- Needed: 80 a year, to close the long side of a driverless vehicle's chassis near the floor. It comes off for access to the wheels.
- Datum: mid-length of the vehicle; heights from the floor.
- Neighbours: the end covers' edges stand at ±650 mm, flush with this part's outer face.
- Fixing: chassis lugs with M6 threads at ±330 and ±622 mm, each with one at 127 and one at 155 mm height. Their faces lie in one plane, 2 mm inside the vehicle's outer face.
- Room: at least 15 mm above the floor; nothing above 180 mm, where a scanner looks out.
- Loads: its own weight and knocks from feet.
- Fitters handle it by the edges.

The lugs lie in one plane just 2 mm inside the outer face, so the cover is a flat 2 mm sheet of DC01, laser cut and powder coated. No bend is needed.

It is 1298 mm long, which leaves 1 mm to each end cover, and 158 mm high, from 22 to 180 mm above the floor.

Eight 7.5 mm holes match the lugs and give the M6 screws 0.75 mm each way for the welded chassis. The lower 105 mm hangs free below the screws. The two rows, 28 mm apart, keep a knock there from swinging the sheet about a single line of screws.

Edges get a 0.3 mm chamfer on both sides and the corners a 2 mm radius, for the hands that lift it off and so that the coat holds.

CAD program (build123d, mm):

```python
"""Side cover, drawn lying with its outer face up: x runs along the vehicle from its mid-length, y runs up from 101 mm above the floor."""

from dataclasses import dataclass
from functools import cache
from build123d import *

PITCH = {3: 0.5, 4: 0.7, 5: 0.8, 6: 1, 8: 1.25, 10: 1.5, 12: 1.75}
TAP_DRILL = {3: 2.5, 4: 3.3, 5: 4.2, 6: 5, 8: 6.8, 10: 8.5, 12: 10.2}
SHEET_BREAK = 0.3


@dataclass
class Holes:
    """A pattern of like holes, drilled into a plane from its outside."""
    plane: Plane
    points: list
    d: float
    depth: float
    kind: str = "drill"  # drill, ream, bore, tap, or flat for a counterbore
    through: bool = True
    fine: float = 0  # the pitch, if it isn't the coarse one
    sink: float = 0  # chamfer of the mouth

    pitch = property(lambda h: h.fine or PITCH[h.d])
    tap_drill = property(lambda h: round(h.d - h.fine, 1) if h.fine else TAP_DRILL[h.d])

    @property
    def drilled(self):
        return self.depth + 3 * self.pitch if self.kind == "tap" and not self.through else self.depth


def above(z):
    return Plane.XY.offset(z)


DOWN = (Align.CENTER, Align.CENTER, Align.MAX)


def drill(patterns):
    """Cuts the patterns into the part that is being built."""
    for h in patterns:
        with Locations(*[h.plane.location * Pos(x, y) for x, y in h.points]):
            Cylinder(h.d / 2, h.depth, align=DOWN, mode=Mode.SUBTRACT)
            if h.drilled > h.depth:
                Cylinder(h.tap_drill / 2, h.drilled, align=DOWN, mode=Mode.SUBTRACT)
            if h.sink:
                Cone(h.d / 2, h.d / 2 + h.sink, h.sink, align=DOWN, mode=Mode.SUBTRACT)


SKIRT = 22
LEDGE = 180
COVER_T = 2
COVER_SEAM = 650
LUG_SCREWS = (127, 155)
LUGS = (-678, -622, -330, 330, 622, 678)


def break_edges(t, by):
    """Chamfers both sides of every cut face of the sheet, t thick, that is being built."""
    if by:
        rims = [edge for face in faces() if 2 * face.area < t * face.outer_wire().length for edge in face.edges()]
        chamfer([edge for edge in rims if rims.count(edge) == 1], by)


def plate(width, length, t, holes=(), corner=0, edge=0):
    with BuildPart() as flat:
        with BuildSketch():
            RectangleRounded(width, length, corner) if corner else Rectangle(width, length)
        extrude(amount=t)
        break_edges(t, edge)
        drill(holes)
    return flat.part


def side_cover_holes():
    middle = (SKIRT + LEDGE) / 2
    return [Holes(above(COVER_T), [(y, z - middle) for y in LUGS[1:-1] for z in LUG_SCREWS], 7.5, COVER_T)]


@cache
def make_side_cover():
    return plate(2 * COVER_SEAM - 2, LEDGE - SKIRT, COVER_T, side_cover_holes(), 2, SHEET_BREAK)


result = make_side_cover()
```
